A crawler's tow link is a frame of two 42 × 8 mm stainless bars joined by a 26.9 mm cross tube. The tube's ends are welded square to the bars' inner faces. From the tube's near side, each bar runs 276 mm to its hinge.

When the cable pulls askew, the hinges see 820 N sideways, 410 N on each bar, which bends the bars about their thin direction next to the tube. Unsupported there, they reach 253 MPa and yield. Design a stiffener for the inside corner, on the hinge side of the tube, that brings the stress down to about the yield of 205 MPa. It must leave the tube's own weld free. The link works in sewage. Ten stiffeners a year, two per link.

The bar yields because its free length is too long, so the stiffener has to hold it further out. A triangle with 50 mm legs cuts the free length to 226 mm. The moment is then 410 × 226 = 93 N m, and on the bar's 448 mm³ that is 207 MPa, right at yield. This load is therefore the link's limit, with nothing in reserve.

I cut it from 4 mm 304 by laser; it welds to bar and tube without a change of filler. The inner corner is clipped by 8 mm, so the triangle sits over the tube's weld. The two tips end in 6 mm flats, because a sharp point would burn away in welding.

About the corner itself the moment is 410 × 276 = 113 N m. If the plate takes that whole moment as a diagonal thrust, 23 mm from the corner, 113 / 0.023 = 4.9 kN on its 34 × 4 mm middle gives 36 MPa.

The part in CadQuery (millimetres):

```python
"""Link gusset."""

import cadquery as cq

result = (
    cq.Workplane("XY")
    .polyline([(8, 0), (50, 0), (50, 6), (6, 50), (0, 50), (0, 8)])
    .close()
    .extrude(4)
)
```
